Gear housing at the driven end of a tilting rotary table; 300 a year. x runs along the tilt axis (y 0, z 160) from the outer end, y back, z up from the machine table.

- Base: top z 24; M12 screws at x 20 and 120, y ±65; 8 mm dowels at (20, 35), (120, -35).
- Spindle bearing: 165 x 22, seated at x 109.5, ten M5 on 148. Seal retainer at x 138.
- Worm wheel: 125 x 18, middle x 77.5.
- Brake: friction face x 50.5; cylinder spigot 162, flange 187 from x 0 to 17.5, eight M6 on 175.
- Worm: along y at x 77.5, z 85; sleeve M50 x 1.5 in front, needle bearing 26 x 16 behind.
- Motor plate: at y 112.5. Spur gear 77.5 on the worm; pinion 42.5 at z 142.5.

Bearing load 3.0 kN; 300 N m clamped. Oil inside, coolant outside.

Spindle, brake and worm all need seats that stay true to each other, above all the 75 mm between wheel and worm. One casting holds them all, so no joint can shift that distance. GJL-300 is sand cast, then milled and bored: the inside is too closed to mill from solid, and 300 a year pays for a pattern.

The body is 138 mm long, 225 mm deep and 248 mm high. A cored oil room, 29 mm wide, surrounds the 18 mm wheel and reaches 25.5 mm below the worm. It leaves 12.5 mm of iron behind the brake face and 17.5 mm behind the bearing, so the M5 threads there end blind and pass no oil.

A 128 mm throat clears the wheel by 1.5 mm all round.

Across the 130 mm between screw rows, 300 N m pulls with 300 / 0.13 = 2.3 kN, shared by two M12 screws in threads 22 mm deep.

CAD program (CadQuery, mm):

```python
"""Tilt housing."""

import cadquery as cq

G18, G14, G12 = 9.728, 13.157, 20.955  # pipe threads G1/8, G1/4, G1/2
PITCH = {3: 0.5, 4: 0.7, 5: 0.8, 6: 1, 8: 1.25, 10: 1.5, 12: 1.75, G18: 0.907, G14: 1.337, G12: 1.814}
BREAK = 0.4  # chamfer of cut edges that a hand meets
SEAL_LEAD = 0.7
PORT_SEAT = (8, 1.2)
AXIS_Z = 160
WHEEL_X = 77.5
HALF = 112.5
BASE_T = 24
HOUSING_W, HOUSING_TOP, KNEE_Y, KNEE_Z, KNEE_R, EDGE = 138, 272, -55, 207, 25, 1.5
HOUSING = [(-HALF, BASE_T), (HALF, BASE_T), (HALF, HOUSING_TOP), (KNEE_Y, HOUSING_TOP), (-HALF, KNEE_Z)]
SUMP_X = (63, 92)
SUMP = [(-48, 42), (48, 42), (48, 130), (76, 130), (76, 252), (-46, 252), (-94, 198), (-94, 130), (-48, 130)]
WORM_COVER_D = 91
WORM_COVER_T = 5
WORM_COVER_PCD = 81
MODULE = 2.5
WORM_D = 30
WORM_ROOM = 37
GEAR_MODULE = 1.25
GEAR_TEETH = 60
GEAR_ROOM = 80
NEEDLE = (20, 26, 16)
WORM_SEAL = (20, 35, 7)
SLEEVE_D = 50
SLEEVE_PITCH = 1.5
SLEEVE_BORE = SLEEVE_D - SLEEVE_PITCH
SLEEVE_SEAT = 25
SLEEVE_TAP = 15
SLEEVE_ROOM = 72
SHELF = 32
BRAKE_FACE = -27
FLOOR = -60
NAMEPLATE = (80, 50, 1)
GLASS_SUNK, PLUG_SUNK = 4, 5

# The tilt axis
TEETH, PINION = 48, 32
BEARING = (80, 165, 22)
FACE = HOUSING_W - WHEEL_X
OUTER_PCD, BOLTS = 148, 10
RETAINER = 186
THROAT, BARREL = 128, 162
COVER, COVER_T, COVER_PCD = 187, WHEEL_X + FLOOR, 175
SHOULDER = -54.5
WORM_Z = AXIS_Z - (MODULE * TEETH + WORM_D) / 2
MOTOR_Z = WORM_Z + GEAR_MODULE * (GEAR_TEETH + PINION) / 2


def drilled(at, d, depth):
    return at.circle(d / 2).extrude(-depth)


def gallery(at, d, depth):
    """A way for air or oil; it ends in the drill's point."""
    point = cq.Solid.makeCone(d / 2, 0, 0.3 * d, cq.Vector(0, 0, -depth), cq.Vector(0, 0, -1))
    return drilled(at, d, depth).union(at.eachpoint(lambda loc: point.moved(loc), True))


def lead_in(at, d, size=SEAL_LEAD):
    """The chamfer at the mouth of a bore that an O-ring enters or a hand meets."""
    cone = cq.Solid.makeCone(d / 2 + size, d / 2, size, cq.Vector(0, 0, 0), cq.Vector(0, 0, -1))
    return at.eachpoint(lambda loc: cone.moved(loc), True)


def tapped(at, d, depth, pitch=None):
    """A thread's full diameter, and the deeper tap drill under it."""
    pitch = pitch or PITCH[d]
    core = round((d - pitch) * 20) / 20
    return drilled(at, d, depth).union(drilled(at, core, depth + 2 * pitch))


# Workplanes look out of the material; holes go down from them
spindle = cq.Workplane("YZ", origin=(WHEEL_X, 0, AXIS_Z))
face = spindle.workplane(offset=FACE)
shelf = spindle.workplane(offset=SHELF)
floor = cq.Workplane("ZY", origin=(WHEEL_X + FLOOR, 0, AXIS_Z))
brake_face = cq.Workplane("ZY", origin=(WHEEL_X + BRAKE_FACE, 0, AXIS_Z))
cover_at = cq.Workplane("ZY", origin=(0, 0, AXIS_Z))
thrust = cq.Workplane("XZ", origin=(WHEEL_X, SHOULDER, WORM_Z))
seat = thrust.workplane(offset=SLEEVE_SEAT)
worm_cover_at = cq.Workplane("XZ", origin=(WHEEL_X, -HALF, WORM_Z))
worm_cover_seat = worm_cover_at.workplane(offset=-WORM_COVER_T)

sole = cq.Workplane("YX", origin=(0, 0, BASE_T))
back = cq.Workplane("ZX", origin=(0, HALF, 0))
side = cq.Workplane("ZY")
housing_screws = sole.pushPoints([(y, x) for x in (20, 120) for y in (-65, 65)])
housing_dowels = sole.pushPoints([(35, 20), (-35, 120)])
housing_glass = cq.Workplane("XZ", origin=(68, -HALF, 152))
housing_filler = cq.Workplane("XY", origin=(WHEEL_X, -12, HOUSING_TOP))
drains = side.pushPoints([(43, -21), (49, 94)])
oil_ports = side.pushPoints([(59, -22), (68, 94)])
tilt_air = back.pushPoints([(AXIS_Z, 23)])
tilt_breather = back.pushPoints([(210, WHEEL_X)])
motor_plate_screws = back.pushPoints([(36, WHEEL_X), *[(z, x) for x in (20, 127) for z in (90, 230)]])
motor_plate_dowels = back.pushPoints([(115, 20), (190, 127)])  # they fix the centres of the spur gears
nameplate_screws = cq.Workplane("XY", origin=(92, 58, HOUSING_TOP)).rarray(NAMEPLATE[1] - 8, NAMEPLATE[0] - 8, 2, 2)

sump = (
    cq.Workplane("YZ").workplane(offset=SUMP_X[0])
    .polyline(SUMP).close().extrude(SUMP_X[1] - SUMP_X[0])
    .edges("|X").fillet(10)
    .faces("|X").edges().fillet(3)
)

housing = (
    cq.Workplane("YZ").polyline(HOUSING).close().extrude(HOUSING_W)
    .edges("|X").filter(lambda e: e.Center().y < 0 and e.Center().z > AXIS_Z).fillet(KNEE_R)
    .faces("|X").edges().filter(lambda e: e.Center().z > BASE_T + 1 and e.Center().y < HALF - 1).chamfer(EDGE)
    .edges("(<Z or >Y) exc (<Z and >Y)").filter(lambda e: e.Length() > 2 * EDGE).chamfer(BREAK)
    .cut(sump)
)

# Recesses for covers, oil glass and filler plug
for at, d, depth in [
    (cover_at, COVER + 0.5, COVER_T),
    (worm_cover_at, WORM_COVER_D + 0.5, WORM_COVER_T),
    (housing_glass, 33, 2 * GLASS_SUNK),
    (housing_filler, 28, PLUG_SUNK),
]:
    housing = housing.cut(drilled(at, d, depth)).cut(lead_in(at, d, BREAK))

# Seats for spindle and brake
housing = (
    housing
    .cut(drilled(face, BEARING[1], FACE - SHELF))
    .cut(drilled(floor, BARREL, BRAKE_FACE - FLOOR))
    .cut(drilled(shelf, THROAT, SHELF - BRAKE_FACE))
    .cut(lead_in(face, BEARING[1]))
    .cut(lead_in(floor, BARREL))
    .cut(tapped(shelf.polarArray(OUTER_PCD / 2, 0, 360, BOLTS), 5, 10))
    .cut(tapped(face.polarArray((RETAINER - 10) / 2, 15, 360, 6), 4, 10))
    .cut(tapped(floor.polarArray(COVER_PCD / 2, 22.5, 360, 8), 6, 13))
    .cut(tapped(brake_face.polarArray((BARREL - 13) / 2, 45, 360, 4), 5, 9))
    .cut(drilled(floor.pushPoints([(0, COVER_PCD / 2)]), *PORT_SEAT))
)

# Seats for the worm
housing = (
    housing
    .cut(drilled(seat.workplane(offset=35), SLEEVE_ROOM, 35))
    .cut(tapped(seat, SLEEVE_D, SLEEVE_TAP, SLEEVE_PITCH))
    .cut(drilled(seat, SLEEVE_BORE, SLEEVE_SEAT + 2.5))
)
# the worm's room; lead, seat and shoulder for the needle cup
for d, beyond in ((WORM_ROOM, 0), (NEEDLE[1] + 0.2, 1.5), (NEEDLE[1] - 0.02, 1.5 + NEEDLE[2]), (NEEDLE[1] - 3, 24)):
    housing = housing.cut(drilled(thrust, d, 2 * abs(SHOULDER) + beyond))
housing = (
    housing
    .cut(lead_in(worm_cover_seat, SLEEVE_ROOM))
    .cut(tapped(worm_cover_seat.polarArray(WORM_COVER_PCD / 2, 45, 360, 4), 4, 9))
    .cut(drilled(back.pushPoints([(WORM_Z, WHEEL_X)]), GEAR_ROOM, HALF - 84))
    .cut(drilled(cq.Workplane("ZX", origin=(WHEEL_X, 84, WORM_Z)), *WORM_SEAL[1:]))
    .cut(drilled(back.pushPoints([(MOTOR_Z, WHEEL_X)]), 52, HALF - 88))
)

# Screws and dowels
housing = (
    housing
    .cut(tapped(housing_screws, 12, 22))
    .cut(drilled(housing_dowels, 8, 13))
    .cut(tapped(motor_plate_screws, 8, 14))
    .cut(drilled(motor_plate_dowels, 8, 13))
    .cut(tapped(cq.Workplane("XY", origin=(52, 55, HOUSING_TOP)), 10, 18))
    .cut(tapped(nameplate_screws, 3, 6))
)

# Oil and air
housing = (
    housing
    .cut(tapped(tilt_breather, G18, 9))
    .cut(drilled(tilt_breather, 6, 42))
    .cut(tapped(housing_glass.workplane(offset=-2 * GLASS_SUNK), G12, 12))
    .cut(tapped(housing_filler.workplane(offset=-PLUG_SUNK), G12, 16))
    .cut(lead_in(drains, G14, BREAK))
    .cut(tapped(drains, G14, 13))
    .cut(gallery(drains, 8, 76))
    .cut(lead_in(oil_ports, G18, BREAK))
    .cut(tapped(oil_ports, G18, 11))
    .cut(gallery(oil_ports, 6, 66))
    .cut(tapped(tilt_air, 5, 6))
    .cut(drilled(tilt_air, 3, HALF - COVER_PCD / 2))
    .cut(drilled(floor.pushPoints([(0, COVER_PCD / 2)]), 3.5, 8))
)

result = housing
```
